A toy robot's right arm is a hollow shell in two halves; this is the rear one. All positions are from the centre of the shoulder's ball.

- Shoulder: a ball of 16.4 mm, and a stub of 10.8 mm, 12.5 mm long, leaning 35 degrees back and set 1.5 mm outward.
- Front half: it meets this one on a face that leans back 35 degrees, and turns vertical 18.6 mm down and 13 mm back. Its 4.3 mm bosses take 2.2 mm tapping screws, 7 mm outward and 15.5 down, and 6.7 outward and 43.3 down. The shoulder's stub and the hand are cemented in it.
- Hand: the forearm's axis starts 5.2 mm outward, 13 back and 17 down, and splays 3.3 degrees. A flange of 27.4 mm on a 24.6 mm neck has its underside 32.3 mm along it, and the hand widens at 36 mm.
- Two 0.8 mm wires pass through.
- The hand withstands a 90 N pull; drops are from 850 mm.
- 200,000 a year.

Since the arm is bent, a flat parting would leave one limb undercut. This half follows the bend instead, and so does its mould. It is ABS with walls of about 1.3 mm, light to swing and easy to spray. A plain round bore would leave three places solid: both sides of the forearm's top 9 mm, up to 4.9 mm thick, the mock hinge behind the elbow, 4.5 mm, and the outer side of the stub's socket, over 4 mm. They would leave sink marks and hold up every shot, so all three are cored out from the seam side, to walls of about 1.3 mm. Where walls meet, at the forearm's top and round both ends of the stub's socket, up to about 3 mm stays, which may still show as a faint sink mark.

Half a spherical seat fits round the ball with 0.1 mm to spare, and half a socket round the stub. On its outer side the socket is open to the hollow there, between a collar at the ball and a 1.2 mm rib at the stub's end. At the wrist, a lip bored to 24.8 mm closes under the hand's flange. It takes half of a 90 N pull on some 40 mm², about 1 MPa.

Both screws enter from behind, so that no head shows in front. Each sits in a well over a 2.5 mm hole, and the front half's bosses are centred in 4.5 mm recesses, which line up the seam. The rest stays hollow for the wires.

Outside, the forearm flares toward the hand and carries two shallow ribs as decoration.

The model, in CadQuery:

```python
"""Right arm back."""

import math
import cadquery as cq

LIMB_WALL = 1.3
CORNER = 0.7
DRAFT = 0.8  # on plastic
GLUE = 0.04
LEAD = 0.3
GATE_FLAT = 0.5  # a flat of this depth keeps a gate's vestige off the next piece
RELIEF = 0.7
CLEAR, BOSS, WELL = 2.5, 4.6, 5.2
WELL_FLOOR, SPIGOT = 1.5, 1
BALL_R = 8.2
STUB_X = 1.5
STUB_D = 10.8
STUB_LENGTH = 12.5
ELBOW_BEND, ELBOW_X, ELBOW_DROP, CUFF_DROP, FOREARM_SPLAY = 35, 5.2, 18.6, 17, 3.3
UPPER_ARM = [(-ELBOW_DROP, -3.4, 12, 7.6, 2.6), (-16.5, -4.6, 13.4, 8.8, 2.6), (-13.5, -5.2, 13.6, 9.1, 2.6), (-9.5, -5.3, 11.2, 9, 2.4), (-6, -5.3, 9.8, 8.8, 2.2), (-2, -5, 8.8, 8.3, 2.1)]
UPPER_SCREW = (7, -15.5)
CUFF_R, BEAD_R, BEAD_T, FLARE_R, FLARE_T, WRIST_R, WRIST_T = 10.8, 11.8, 9.5, 18.8, 32, 14, 36  # radii, and depths under the cuff's top
ELBOW_R, LOWER_SCREW_T = 8.6, 26.3
PATCH_T, PATCH_PITCH = 17, 3.1
RING_NECK = 12.3
RING_TOP = 31
SHEAR = math.tan(math.radians(ELBOW_BEND))
ELBOW_Y = ELBOW_DROP * SHEAR
FOREARM = cq.Location(cq.Vector(ELBOW_X, ELBOW_Y, -CUFF_DROP), cq.Vector(0, 1, 0), -FOREARM_SPLAY)
WRIST_FLAT = (FOREARM * cq.Location(cq.Vector(-WRIST_R, 0, 0.1 - WRIST_T))).toTuple()[0][2] + GATE_FLAT
SLOPE = (FLARE_R - BEAD_R) / (FLARE_T - BEAD_T)


def outline(corners):
    """A polygon from (u, v) corners; a third number rounds the corner."""
    points = [corner[:2] for corner in corners]
    sketch = cq.Sketch().polygon([*points, points[0]])
    for u, v, *radius in corners:
        if radius:
            sketch = sketch.reset().vertices(cq.selectors.NearestToPointSelector((u, v, 0))).fillet(radius[0])
    return sketch.reset()


def rod_y(spot, start, end, d, draft=0):
    """A round pin along Y, d across at its start; it widens toward its end by the draft."""
    foot, way = cq.Vector(spot[0], start, spot[1]), cq.Vector(0, end - start, 0)
    if not draft:
        return cq.Solid.makeCylinder(d / 2, way.Length, foot, way)
    return cq.Solid.makeCone(d / 2, d / 2 + way.Length * math.tan(math.radians(draft)), way.Length, foot, way)


def turned(corners):
    """A solid of revolution about Z from (radius, z) corners."""
    return cq.Workplane("XZ").placeSketch(outline(corners)).revolve(360, (0, 0, 0), (0, 1, 0))


def half_space(origin, normal):
    """A large block that stands on a plane, on the side of its normal."""
    return cq.Workplane(cq.Plane(origin, (1, 0, 0), normal)).rect(300, 300).extrude(150)


def on_forearm(body):
    return cq.Workplane(obj=body.val().moved(FOREARM))


def totals(steps):
    """The running total of the steps, from 0."""
    run = [0]
    for step in steps:
        run.append(run[-1] + step)
    return run


def passed(run, s):
    """How many places of a run lie at or before s."""
    return sum(place <= s for place in run)


def even(rows, count):
    """Rows at even steps, on curves that pass through the given ones and never overshoot them."""
    steps = [math.hypot(b[0] - a[0], max(abs(v - u) for u, v in zip(a[1:4], b[1:4]))) for a, b in zip(rows, rows[1:])]
    rates = [[(v - u) / h for u, v in zip(a, b)] for a, b, h in zip(rows, rows[1:], steps)]
    slopes = [rates[0], *([2 * p * q / (p + q) if p * q > 0 else 0 for p, q in zip(a, b)] for a, b in zip(rates, rates[1:])), rates[-1]]
    run, out = totals(steps), []
    for i in range(count):
        s = i * run[-1] / (count - 1)
        k = min(passed(run, s), len(steps)) - 1
        t, h = (s - run[k]) / steps[k], steps[k]
        out.append([(1 + 2 * t) * (1 - t) ** 2 * a + t * (1 - t) ** 2 * h * p + t * t * (3 - 2 * t) * b + t * t * (t - 1) * h * q
                    for a, b, p, q in zip(rows[k], rows[k + 1], slopes[k], slopes[k + 1])])
    return out


def read_off(curve, t):
    k = min(max(sum(place < t for place, _ in curve), 1), len(curve) - 1)
    (t0, v0), (t1, v1) = curve[k - 1], curve[k]
    return v0 + (v1 - v0) * (t - t0) / (t1 - t0)


def grown(rows, by):
    """The rows of a body whose surface lies so much further out."""
    fine = even(rows, 120)
    near = [(fine[max(k - 1, 0)], fine[min(k + 1, len(fine) - 1)]) for k in range(len(fine))]
    curves = []
    for i, out in ((1, -by), (2, by), (3, by), (4, 0)):
        angles = [math.atan2(b[i] - a[i], b[0] - a[0]) for a, b in near]
        curves.append(sorted((row[0] - out * math.sin(a), row[i] + out * math.cos(a)) for row, a in zip(fine, angles)))
    first, last = rows[0][0], rows[-1][0]
    places = [row[0] + by * (2 * (row[0] - first) / (last - first) - 1) for row in fine]
    return [(t, *(read_off(curve, t) for curve in curves)) for t in places]


def arch(low, high, depth, fullness):
    """Evenly spaced points (across, out) on half a section, and one more past each end; its sides lean in by 1.5 degrees."""
    turns = [k * math.pi / 300 for k in range(301)]
    fine = [complex(math.copysign(abs(math.cos(a)) ** (2 / fullness), math.cos(a)) * (high - low) / 2, round(abs(math.sin(a)), 9) ** (2 / fullness) * depth) for a in turns]
    run = totals(abs(b - a) for a, b in zip(fine, fine[1:]))
    points = [fine[0]]
    for k in range(1, 14):
        s = run[-1] * k / 14
        i = passed(run, s) - 1
        points.append(fine[i] + (fine[i + 1] - fine[i]) * (s - run[i]) / (run[i + 1] - run[i]))
    points.append(fine[-1])
    points = [points[1].conjugate(), *points, points[-2].conjugate()]
    return [((low + high) / 2 + p.real * (1 - 0.052 * p.imag / (high - low)), p.imag) for p in points]


def hull(rows, by=0.0, count=10):
    """Half a sculpted body along Z that bulges toward +y from its parting plane; a room (by < 0) runs 0.3 past that plane."""
    sections = even(grown(rows, by), count)
    wires = []
    for z, *section in sections:
        points = [cq.Vector(u, w - SHEAR * z, z) for u, w in arch(*section)]
        spline = cq.Edge.makeSpline(points, parameters=list(range(len(points))))
        wires.append(cq.Wire.assembleEdges([spline, cq.Edge.makeLine(points[-1], points[0])]))
    body = cq.Workplane(obj=cq.Solid.makeLoft(wires)).intersect(half_space((0, -0.3 if by < 0 else 0, 0), (0, 1, SHEAR)))
    for section, inward in ((sections[0], 1), (sections[-1], -1)):  # the flat ends have draft
        z = section[0] + 0.05 * inward
        body = body.intersect(half_space((0, -SHEAR * z, z), (0, -0.015, inward)))
    return body


def arm_side():
    """All that lies behind the seam of the arm, which follows its bend."""
    return (
        cq.Workplane("YZ", origin=(-50, 0, 0))
        .polyline([(-12 * SHEAR, 12), (ELBOW_Y, -ELBOW_DROP), (ELBOW_Y, -90), (80, -90), (80, 12)])
        .close()
        .extrude(110)
    )


def forearm_cone(by=0.0):
    return turned([(0, -BEAD_T), (BEAD_R + by, -BEAD_T), (FLARE_R + by + 3 * SLOPE, -FLARE_T - 3), (0, -FLARE_T - 3)])


def patch_rib(k, by, width):
    return (
        cq.Workplane("ZX")
        .center(-PATCH_T - (k + 0.5) * PATCH_PITCH, 0)
        .rect(PATCH_PITCH - 0.5, width)
        .extrude(30)
        .edges("|Y")
        .fillet(0.6)
        .intersect(forearm_cone(by))
    )


def forearm():
    cone = turned([(0, 0), (CUFF_R - 0.6, 0), (CUFF_R, -0.6), (BEAD_R, -BEAD_T), (FLARE_R, -FLARE_T, 2), (WRIST_R, -FLARE_T - 2), (WRIST_R, -WRIST_T + 0.1), (0, -WRIST_T + 0.1)])
    cone = cone.union(cq.Workplane(obj=cq.Solid.makeTorus(BEAD_R - 0.1, 0.6, cq.Vector(0, 0, -BEAD_T), cq.Vector(0, 0, 1))))
    for end in (-20, 20):  # the cuff is scooped in front and behind
        cone = cone.cut(cq.Workplane(obj=rod_y((0, 2.2), 0, end, 18.4, 2)))
    cone = cone.union(turned([(0, -0.5), (ELBOW_R - 0.4, -0.5), (ELBOW_R + 0.6, -BEAD_T), (0, -BEAD_T)]))
    cone = cone.union(cq.Workplane("YZ", origin=(-3.6, 6.8, -6)).circle(4.5).extrude(7.2))  # the mock hinge of the elbow
    for k in range(2):
        cone = cone.union(patch_rib(k, RELIEF, 9))
    panel = outline([(-3, -15, 1), (3, -15, 1), (5.5, -26, 1), (-5.5, -26, 1)])
    cone = cone.union(cq.Workplane("YZ", origin=(-30, 0, 0)).placeSketch(panel).extrude(60).intersect(forearm_cone(0.4)))
    return cone.union(cq.Workplane("YZ", origin=(-30, 0, -22)).circle(2.5).extrude(60).intersect(forearm_cone(0.9)))


def arm_screws():
    """Each screw's place (x, z) and the y of the face under its head."""
    x, _, z = (FOREARM * cq.Location(cq.Vector(0, 0, -LOWER_SCREW_T))).toTuple()[0]
    return [(UPPER_SCREW, ELBOW_Y + 1.4), ((x, z), ELBOW_Y + SPIGOT + WELL_FLOOR)]


def elbow_rooms():
    """Hollows in the cuff's sides and in the mock hinge, which leave a wall round them; they open toward the seam."""
    cuff = turned([(0, -3.5), (CUFF_R - 1, -3.5), (BEAD_R - 1.2, -BEAD_T), (BEAD_R - 1.2, -BEAD_T - 3), (0, -BEAD_T - 3)])
    scoop = cq.Workplane(obj=rod_y((0, 2.2), -1, 20, 18.4 + 2 * LIMB_WALL, 2))  # the cuff's scoop and the wall under it
    hinge = (
        cq.Workplane("YZ", origin=(-3, 0, 0))
        .placeSketch(outline([(0, -2.7), (9.9, -2.9, 3), (9.9, -10.2), (0, -10.2)]))
        .extrude(6)
        .intersect(cq.Workplane("ZX", origin=(0, -1, 0)).center(-7, 0).rect(10, 4.8).extrude(13, taper=DRAFT))
    )
    return [cuff.cut(scoop), hinge]


def arm_room():
    hollow = turned([(0, 0.6), (5.6, 0.4), (ELBOW_R - LIMB_WALL, -BEAD_T + 1), (BEAD_R - 1.4 + SLOPE, -BEAD_T - 1, CORNER), (FLARE_R - 2, -FLARE_T + 1.4, CORNER),
                     (RING_NECK + 2, -RING_TOP - 1.45), (RING_NECK + 0.1 + LEAD, -RING_TOP - 1.5), (RING_NECK + 0.1, -RING_TOP - 1.5 - LEAD),
                     (RING_NECK + 0.1, -WRIST_T + 0.1 + LEAD), (RING_NECK + 0.2 + LEAD, -WRIST_T), (0, -WRIST_T)])
    inside = hull(UPPER_ARM, -LIMB_WALL)
    room = on_forearm(hollow).union(inside).intersect(half_space((0, 10.5 * SHEAR, -10.5), (0, -0.02, -1)))
    stub = cq.Workplane(cq.Plane((STUB_X, 0, 0), (1, 0, 0), (0, SHEAR, -1))).circle(STUB_D / 2 + GLUE).extrude(STUB_LENGTH + 1)
    room = room.union(stub)
    for hole in elbow_rooms():
        room = room.union(on_forearm(hole))
    # outer side of the stub's socket; a rib stays under it
    socket = cq.Workplane("ZX", origin=(0, 3, 0)).center(-7.45, 10).rect(3.9, 12).extrude(22, taper=0.5)
    room = room.union(inside.intersect(socket))
    for spot, _ in arm_screws():
        room = room.cut(cq.Workplane(obj=rod_y(spot, ELBOW_Y - 5, ELBOW_Y + 30, WELL + 2, 0.5)))
    return room


def arm_half():
    half = (
        on_forearm(forearm())
        .intersect(arm_side())
        .union(hull(UPPER_ARM))
        .cut(arm_room())
        .cut(cq.Workplane("XY").sphere(BALL_R + 0.1))
        .intersect(half_space((0, 0, WRIST_FLAT), (0, 0, 1)))
    )
    for spot, y in arm_screws():
        for hole in (rod_y(spot, y, 45, WELL - 0.4, DRAFT), rod_y(spot, 5, y + 1, CLEAR), rod_y(spot, y - WELL_FLOOR, 5, BOSS - 0.1, 0.5)):
            half = half.cut(cq.Workplane(obj=hole))
    return half


part = arm_half()

result = part.mirror("YZ")
```
